- Front and both sides of a closed transformer case that hangs on a wall, in rain or grinding dust.
- x runs up from the lower end, y from the centreline, z forward from the back's outer face.
- Back: 277 mm wide, with 18 mm flanges inside the sides, cut away from x 30.5 to 105.5 to clear the conduit.
- Top cap: 280.3 × 248.3 inside, slipped over; its bend begins at x 389.5. One 1/4-20 screw a side at x 383, z 124.
- Wiring cover: flat to x 123, then a step to a tongue 191 wide, behind the front up to x 143. 1/4-20 screws at x 30, y ±126.
- Bottom panel and barrier plate, with their own nuts: 1/4-20 screws at x 11 and 141, z 40 and 208.
- 2 in conduit (62.7 holes) each side, opened on site: x 68, z 42 and 127.
- Potting key inside the front: x 186, y −107.
- 2,000 a year.

Rain runs down the front, so I fold front and sides from one sheet and leave no seam at the front corners. The sheet is 1.5 mm galvanised steel, powder coated after welding; the zinc guards the laps at back and cap, where paint can't reach.

I punch it on a turret, which can shear a conduit slug and leave it standing in its hole. Each slug stands 0.8 proud, so 0.7 of its rim still grips all round and there is no slit for water.

The sheet ends at 389.5, where the cap's bend begins. The wiring opening is 196 wide, 2.5 more than the tongue on each side, and 130 high, which leaves room for the cover's step. The tongue then laps 13 behind the front and backs a 7 mm hole at x 135.

A 1.5 sheet would hold little more than one thread of 1.27 pitch. Cap and cover screws therefore get 8 mm holes that locate weld nuts.

The model, in CadQuery:

```python
"""Wrapper.

x runs up from the lower end. z = 0 is at mid-depth, 124 in front of the back's outer face;
MID_Z and SIDE_KNOCKOUT_Z count from the wall.
"""

import cadquery as cq

LENGTH, WIDTH, DEPTH = 394, 280, 248
STAND_OFF = 57  # air space between wall and back
SHEET = 1.5
BEND_R = 3  # inside radius of the case's folds
FOLD = BEND_R + SHEET
MID_Z = STAND_OFF + DEPTH / 2
WRAPPER_L = LENGTH - FOLD
OPENING_L, OPENING_W = 130, 196
RELIEF_D, RELIEF_X, RELIEF_Y = 5, OPENING_L - 2, OPENING_W / 2 - 1  # in the opening's corners
FRONT_HOLE_X, FRONT_HOLE_D = 135, 7
BARRIER_X = 152  # the barrier plate's face toward the potting
KNOCKOUT_H = 0.8  # proud of the wall
SIDE_KNOCKOUT = 62.7  # 2 in, and smaller with reducing washers; plain, as the turret strikes no knockout inside another
KNOCKOUT_X, SIDE_KNOCKOUT_Z = 68, (STAND_OFF + 42, STAND_OFF + 127)
CLEAR_D = 7.1
PAN_SCREW_X, PAN_SCREW_PITCH = 11, 168
CAP_SCREW_X = 11  # from the cap's face
COVER_SCREW_X, COVER_SCREW_Y = 30, 126
WELD_NUT_HOLE = 8
SIDES = (-1, 1)


def folded(width, depth, radius):
    """Block as long as the wrapper, with its two front edges rounded."""
    return (
        cq.Workplane("XY")
        .box(WRAPPER_L, width, depth, centered=(False, True, True))
        .edges("|X and >Z")
        .fillet(radius)
    )


def across(points, diameter, reach):
    """Cylinders that reach this far to both sides of the middle, at these (x, z) points."""
    return cq.Workplane("XZ").pushPoints(points).circle(diameter / 2).extrude(reach, both=True)


inside = folded(WIDTH - 2 * SHEET, DEPTH - SHEET, BEND_R).translate((0, 0, -SHEET / 2))
wrapper = folded(WIDTH, DEPTH, FOLD).cut(inside)

# front
wrapper = (
    wrapper.copyWorkplane(cq.Workplane("XY", origin=(0, 0, DEPTH / 2)))
    .rect(OPENING_L, OPENING_W, centered=(False, True))
    .cutBlind(-SHEET)
    .pushPoints([(RELIEF_X, side * RELIEF_Y) for side in SIDES])
    .circle(RELIEF_D / 2)
    .cutBlind(-SHEET)
    .pushPoints([(FRONT_HOLE_X, 0)])
    .circle(FRONT_HOLE_D / 2)
    .cutBlind(-SHEET)
    .pushPoints([(COVER_SCREW_X, side * COVER_SCREW_Y) for side in SIDES])
    .circle(WELD_NUT_HOLE / 2)
    .cutBlind(-SHEET)
)

# slugs pushed outward at both sides; the closed cut and the tabs that hold each slug are drawn as whole metal
knockouts = [(KNOCKOUT_X, z - MID_Z) for z in SIDE_KNOCKOUT_Z]
slug_out = WIDTH / 2 + KNOCKOUT_H
recess = across(knockouts, SIDE_KNOCKOUT, slug_out - SHEET)
slugs = across(knockouts, SIDE_KNOCKOUT, slug_out).cut(recess)
wrapper = wrapper.cut(recess).union(slugs)

# screw holes in both sides
pan_screws = [(x, row * PAN_SCREW_PITCH / 2) for x in (PAN_SCREW_X, BARRIER_X - PAN_SCREW_X) for row in SIDES]
wrapper = wrapper.cut(across(pan_screws, CLEAR_D, WIDTH))
wrapper = wrapper.cut(across([(LENGTH - CAP_SCREW_X, 0)], WELD_NUT_HOLE, WIDTH))

result = wrapper
```
